When a yacht's table is up, its strut stands on this bracket. Use the axis of the strut's foot as datum: a level steel bar, 11.112 in diameter, straight for 51 between its bends. The front of the 101.6 mm column is 15 behind it, with a 6.35 wall that may be tapped. The strut slopes down toward the column at 47° and presses 730 N back and 780 N down. It is lifted in by hand, from in front.

A sprung pawl closes above the foot. It is 10 wide and 7 thick, and turns on a 3 × 20 pin that lies 15 right (seen from ahead), 9.5 behind and 36 up. It hangs 31 below the pin, has a 14 tail above, and must fold flush. Its 5 mm spring sits 22 up and ends 14.5 behind.

With the table stowed, a 30 mm rubber buffer rests 11 in front, centred 6 below. Wet and salty; 200 a year.

The strut pushes down and back, so the seat is an open trough with a wall behind it. I mill it from 6061-T6 bar and powder coat it. At 50.8 wide it just fits the foot's straight length.

The trough is 11.5 across. Its front lip is 5 thick and rises only to the foot's axis, so a small lift frees the strut, while the load itself drives the foot home. The lip's front face, 12 high, is where the buffer lands.

The back wall rises 60 and is hollowed to the column's radius, which leaves 9.2 at its thinnest across the middle. Two M6 screws, 16 and 50 up, are countersunk so that the foot slides past them.

The pawl gets a slot 10.6 wide beside the screws. It is open at the top and 13.3 deep from the foot's axis, so the pawl folds in fully. A 2.98 mm cross hole grips its pin, and a 5.6 mm pocket holds the spring.

CAD program (CadQuery, mm):

```python
"""Lower bracket."""

from math import cos, radians
import cadquery as cq

COLUMN_D = 101.6
EASE_R = 2
STRUT_D = 11.112
STRUT_L = 370
STRUT_ANGLE = 47
STRUT_Y = -318
STRUT_HOLE = 11.5
SEAT_W, SEAT_UP, SEAT_DOWN, SEAT_LIP, SEAT_SCREWS = 50.8, 60, 12, 5, (16, 50)
CATCH_AT = (15, 9.5, 36)
CATCH_W = 10
CATCH_T = 7
CATCH_PLAY = 0.3
CATCH_PIN_L = 20
CATCH_PIN_HOLE = 2.98
SPRING_L = 9.5
SPRING_HOLE = 5.6
SPRING_AT = (CATCH_AT[0], 5, 22)
CATCH_FLOOR = CATCH_AT[1] + CATCH_T / 2 + CATCH_PLAY
SEAT_REACH = STRUT_L - (STRUT_HOLE - STRUT_D) / 2  # the foot bears on the trough
SEAT_Y = STRUT_Y + SEAT_REACH * cos(radians(STRUT_ANGLE))


def lower_bracket_side():
    """Seen from the side, about the strut's foot: a trough with a lip, under a back wall."""
    r, back = STRUT_HOLE / 2, -SEAT_Y - COLUMN_D / 2 + 8
    return (
        cq.Workplane("YZ", origin=(-SEAT_W / 2, 0, 0))
        .moveTo(-r, 0)
        .lineTo(-r - SEAT_LIP, 0)
        .lineTo(-r - SEAT_LIP, -SEAT_DOWN)
        .lineTo(back, -SEAT_DOWN)
        .lineTo(back, SEAT_UP)
        .lineTo(r, SEAT_UP)
        .lineTo(r, 0)
        .threePointArc((0, -r), (-r, 0))
        .close()
        .extrude(SEAT_W)
        .edges("|X")
        .filter(lambda e: e.Center().y < -r - 1 or e.Center().z > 1 and e.Center().y < r + 1)
        .fillet(EASE_R)
    )


def catch_slot():
    """Runs out at the top of the wall."""
    height = SEAT_UP + 6
    return (
        cq.Workplane("XZ", origin=(CATCH_AT[0], CATCH_FLOOR, 0.5 + height / 2))
        .rect(CATCH_W + 2 * CATCH_PLAY, height)
        .extrude(CATCH_FLOOR)
        .edges("|Y")
        .fillet(4.2)
    )


column = (
    cq.Workplane("XY", origin=(0, -SEAT_Y, -SEAT_DOWN - 1))
    .circle(COLUMN_D / 2)
    .extrude(SEAT_DOWN + SEAT_UP + 2)
)

result = (
    lower_bracket_side()
    .cut(column)
    .copyWorkplane(cq.Workplane("XZ", origin=(0, STRUT_HOLE / 2, 0)))
    .pushPoints([(0, z) for z in SEAT_SCREWS])
    .cskHole(6.6, 13.5, 90, 20)
    .cut(catch_slot())
    .copyWorkplane(cq.Workplane("YZ", origin=(SEAT_W / 2, 0, 0)))
    .pushPoints([CATCH_AT[1:]])
    .hole(CATCH_PIN_HOLE, CATCH_PIN_L + 1)
    .copyWorkplane(cq.Workplane("XZ", origin=(0, SPRING_AT[1], 0)))
    .pushPoints([(SPRING_AT[0], SPRING_AT[2])])
    .hole(SPRING_HOLE, SPRING_L)
)
```
